- The upright shaft on which a humanoid's upper body turns at the waist.
- Datum: the top face of the bearing deck; z up.
- Bearings: 25 mm bore, 12 mm wide, at z −12 to 0 and −63.5 to −51.5. A spacer stands between their inner rings and a 3 mm ring below.
- Gear: 25 mm bore, z −88.5 to −66.5, with a slot for an 8 × 7 × 18 mm key. Gear, rings and spacer must be clamped together endwise.
- Above: a mild steel tube, 44.45 mm high, its underside at z 7, with 28.2 mm holes through both walls. It is welded to the shaft.
- Load: up to 204 N m of bending where the shaft leaves the upper bearing, and 48 N m of torque at the gear.
- Indoors. One is needed a year.

Bending decides this shaft. The bearings fix 25 mm at the upper one, so 204 N m gives 204,000 / (π × 25³ / 32) = 133 MPa. S355 has 2.6 times that in yield and still welds well to the tube; a harder steel would not. But that sum leaves out the notch: the corner between journal and collar, where the bending peaks. Left sharp, it could start a crack under repeated loads, so it has a 0.5 mm radius, which clears the inner ring's own 0.6 mm corner. The radius still raises a repeated stress about 1.8 times: leaning out to the full load and back swings it 133 × 1.8 / 2 = 120 MPa either side of its mean, and turned S355 stands about 150.

It is turned from both ends. The journal is 25.01 mm, for a light press in the inner rings. A 32 mm collar, 7 mm high, bears on the upper ring from above and carries the tube on its other face, so it sets the tube's height as well.

Above the collar, 28 mm passes through both tube walls and stands 4 mm proud for the upper weld.

The lower end stops 0.5 mm inside the gear. A cap on the M8 thread there therefore presses on the gear, and clamps the whole stack up against the collar. The keyway is milled 4 mm deep and 18 mm long, within the gear's height.

The part in CadQuery (millimetres):

```python
"""Yaw shaft."""

import cadquery as cq

LEAD = 0.5
JOURNAL_FIT = 0.01
COLLAR_ROOT_R = 0.5  # clears the inner ring's own corner of 0.6
YAW_BEARING = (25, 47, 12)
DECK_H = 63.5
YAW_RING = 3
YAW_FACE = 14
YAW_HUB = (36, 8)
YAW_KEY = (8, 7, 18)
YAW_KEY_DEPTH = 4
FORK_GAP = 38.1
WAIST_BEAM = (FORK_GAP, 44.45)
WAIST_LIFT = 7
YAW_SHAFT_D, YAW_COLLAR_D = 28, 32

YAW_TOP = WAIST_LIFT + WAIST_BEAM[1] + 4
YAW_GEAR_Z = -DECK_H - YAW_RING - YAW_HUB[1] - YAW_FACE  # underside of the gear
YAW_KEY_Z = YAW_GEAR_Z + 3 + YAW_KEY[2] / 2

top, end, (wide, _, long) = YAW_TOP, YAW_GEAR_Z + LEAD, YAW_KEY
journal_r = (YAW_BEARING[0] + JOURNAL_FIT) / 2

shaft = (
    cq.Workplane("XZ")
    .moveTo(0, end)
    .lineTo(journal_r - LEAD, end)
    .lineTo(journal_r, end + LEAD)
    .lineTo(journal_r, -COLLAR_ROOT_R)
    .tangentArcPoint((journal_r + COLLAR_ROOT_R, 0), relative=False)  # where the bending peaks
    .lineTo(YAW_COLLAR_D / 2, 0)
    .lineTo(YAW_COLLAR_D / 2, WAIST_LIFT)
    .lineTo(YAW_SHAFT_D / 2, WAIST_LIFT)
    .lineTo(YAW_SHAFT_D / 2, top - 1)
    .lineTo(YAW_SHAFT_D / 2 - 1, top)
    .lineTo(0, top)
    .close()
    .revolve(360, (0, 0, 0), (0, 1, 0))
)

bore = cq.Workplane("XY", origin=(0, 0, end)).circle(8 / 2).extrude(18)
keyway = (
    cq.Workplane("YZ", origin=(YAW_BEARING[0] / 2 - YAW_KEY_DEPTH, 0, YAW_KEY_Z))
    .slot2D(long, wide, 90)
    .extrude(10)
)

result = shaft.cut(bore).cut(keyway)
```
